The thumb of a wooden toy hand has a thin plastic shield on its back. The shield is tied down only near its front, so its rear part needs a prop on each side. This part is the prop.

Datum: the thumb's hinge pin; distances forward from it, heights from the middle of the thumb's floor.

- The floor is 2 mm thick. It has a slot 5.2 x 3.2 mm for each prop, long side fore and aft, centred 18 mm forward and 7.5 mm off the centreline.
- A cheek wall stands 9 mm off the centreline.
- The shield's underside is at 9 mm and it is 1.5 mm thick. Its ties are at 51 mm and its rear edge at 17.5 mm. Its rear part is 17.6 mm wide, but narrows to 11.6 mm between 23.5 and 39.5 mm.
- The bare floor beside that waist should not look empty.
- A hard press on the shield puts 25 N on each prop.
- 40,000 a year; pushed in by hand.

The floor slot is 3.2 mm wide, so the prop is a 3 mm plywood plate standing on edge against the cheek. Laser cutting gives it in one outline, the same for left and right.

Its base rests on the floor and its top is at 9 mm, right under the shield. It runs from 15.5 to 44 mm, so it carries the shield's wide parts behind and ahead of the waist. Without it, the rear of the shield would hang from ties more than 30 mm away. Even if the rear contact alone takes the press, 25 N on 5 x 2.8 mm is 1.8 MPa. Most of that contact lies over the floor slot, which ends at 20.6 mm, so a press on the shield's rear edge tips the prop: 25 N x 3.1 mm = 78 N mm. The shield's wide part ahead of the waist, some 20 mm in front of the slot, holds the other end down with under 4 N.

A 5 mm tab at the rear end drops into the floor slot. The shield above keeps it there, so it needs no fastening of its own.

A round crown rises through the waist to 13.5 mm, 3 mm above the shield, and fills the view. The prop's inner face is 6 mm off the centreline, which clears the waist by 0.2 mm.

The part in OpenSCAD (millimetres):

```openscad
// Thumb boss. Props the red shield; its crown shows in the shield's waist.

$fn = 96;

// thin-ply birch, sorted to 0.1
THIN = 2;
THICK = 3;
ROUND = 1;
THUMB_ROOF = 9;
BOSS_TAB = [18, 5];  // station, length

rear = 17.5;   // shield's rear edge (the plate starts 2 behind it)
front = 44;    // front end
crown = 31.5;  // station of the crown
high = 13.5;   // height of the crown

module plate() {
    hull() {
        translate([rear - 2, THIN / 2])
            square([front - rear + 2, THUMB_ROOF - ROUND - THIN / 2]);
        for (x = [rear - 2 + ROUND, front - ROUND])
            translate([x, THUMB_ROOF - ROUND])
                circle(ROUND);
    }
}

linear_extrude(THICK)
    union() {
        plate();
        translate([crown, high - 6])
            circle(6);
        translate([BOSS_TAB[0], 0])
            square([BOSS_TAB[1], THIN], center = true);
    }
```
